Inside a bench instrument, a lift unit's 10 mm thick bed stands on four of these above a 2 mm sheet-metal floor, so 2,000 are needed a year. Floor and bed are parallel with 44 mm between their faces, and on the part's axis an M6 x 12 screw comes up through the floor and an M6 x 20 screw comes down through the bed. The complete instrument may weigh 80 kg, so each carries at most 80 x 9.81 / 4 = 196 N in compression; the nearest neighbour, a screw head, is 19 mm from the axis, and the place is dry.

This is a short spacer with a thread at each end, and its load is small. I make it from 16 mm bright bar in 6061-T6. The bar's surface needs no machining, so the lathe only faces it to 44 mm, chamfers the ends and taps them.

At the threads the section is 0.785 x (16² - 6²) = 173 mm², so 196 N gives about 1.1 MPa. The diameter is therefore not set by strength. It leaves 5 mm of metal round each M6 thread and a broad flat end, which stands square on the thin floor, and it stays 11 mm clear of the screw head.

Both screws enter by 10 mm: 12 less the 2 mm floor, and 20 less the 10 mm bed. That is more than one and a half diameters, a sound length in aluminium. The threads are 13 mm deep, so neither screw reaches the end before it clamps. With the drill's run-out, 12 mm of solid bar remains between the two holes.

The part in FreeCAD (millimetres):

```python
"""Leg."""

import FreeCAD as App
import Part
from FreeCAD import Vector

PAN = 2
FOOT = 20
FLOOR = FOOT + PAN
BED_Z = 66
POST_D = 16
POST_THREAD = (6, 13)
THREAD = {3: 0.5, 4: 0.7, 5: 0.8, 6: 1, 8: 1}


def tapped(point, direction, d, depth):
    """Cutters for blind threads, drilled three pitches deeper."""
    return [
        Part.makeCylinder(d / 2, depth, point, direction),
        Part.makeCylinder((d - THREAD[d]) / 2, depth + 3 * THREAD[d], point, direction),
    ]


length = BED_Z - FLOOR

post = Part.makeCylinder(POST_D / 2, length)
rims = [e for e in post.Edges if isinstance(e.Curve, Part.Circle)]
post = post.makeChamfer(0.5, rims)
post = post.cut(
    tapped(Vector(0, 0, length), Vector(0, 0, -1), *POST_THREAD)
    + tapped(Vector(0, 0, 0), Vector(0, 0, 1), *POST_THREAD)
)

result = post
Part.show(result)
```
